Cross axle of a roller floor that slides round corners in a robot's gripper. Distances are from its middle, the same at both ends.

- A roller turns on it, on bushes of 13.1 mm bore from 541 to 561 mm.
- Two 3 mm links sit side by side between 562 and 570 mm, with 0.3 mm end play. One, with a 12 mm hole, must sit tight; the other swings on a 12.1 mm bush, whose 1 mm flange lies between the two. The tight one is the inner on one axle, from 562 mm, and the outer on the next, from 566.3 mm.
- From 575 mm outward the end slides in a plastic groove 14 mm wide. A chain, which travels along with the axles, begins at 594 mm.
- Load: 35 N from the roller at each bush. The roller leaves 9.6 mm round the axle.
- Every gram is taken from the payload.
- Yearly need: 1,440.

Stiffness for little mass is wanted, with exact ends and an idle middle. So I saw half-inch bar of aluminium 7075-T6 and grind only the ends.

- Grinding from 562 mm outward leaves a shoulder 0.33 mm high, which places the tight link where that is the inner one. Where it is the outer, it must be pressed on to a gauge, 4.3 mm off the shoulder, or it pinches the swinging link.
- The links' seat is 12.04 mm across up to 570 mm: 0.04 tight in the fixed link, 0.06 loose in the other's bush.
- Beyond it the journal is 11.94 mm, so links pass over it easily and it slides freely in the groove.
- The whole length is 1,187.6 mm. Each end stops at 593.8, just short of the chain, with almost 19 mm in the groove. The links' end play can close that 0.2 mm; a touch does no harm, since chain and axle travel together.

The axle sags about 1 mm by itself and 2 mm under the roller's load, well within 9.6. It weighs 0.42 kg; steel would add 18 kg to the 24 axles of one floor.

The model, in FreeCAD:

```python
"""Axle."""

import FreeCAD as App
import Part
from FreeCAD import Vector

AXLE_D, AXLE_BAR, AXLE_L = 12, 12.7, 1187.6  # at its ends, and the half-inch bar between their shoulders
LINK_PLATE = (20, 3, 562)  # the links' width and thickness, and where the inner one begins, from the axle's middle


def solid_round(profile):
    """Corners (radius, height) revolved about the z axis."""
    corners = [(0, profile[0][1]), *profile, (0, profile[-1][1])]
    points = [Vector(r, 0, z) for r, z in corners]
    face = Part.Face(Part.makePolygon(points + points[:1]))
    return face.revolve(Vector(0, 0, 0), Vector(0, 0, 1), 360)


def mirrored(end):
    """The profile of a bar from that of its upper end."""
    return [(r, -z) for r, z in end[::-1]] + end


LINK_SEAT = (AXLE_D / 2 + 0.02, LINK_PLATE[2] + 2 * LINK_PLATE[1] + 2)  # radius, and where it ends


def axle_end(length):
    return [
        (AXLE_BAR / 2, LINK_PLATE[2]),
        (LINK_SEAT[0], LINK_PLATE[2]),
        LINK_SEAT,
        (AXLE_D / 2 - 0.03, LINK_SEAT[1] + 1),
        (AXLE_D / 2 - 0.03, length / 2 - 1),
        (AXLE_BAR / 2 - 0.5, length / 2),
    ]


def make_axle():
    return solid_round(mirrored(axle_end(AXLE_L)))


result = make_axle()
Part.show(result)
```
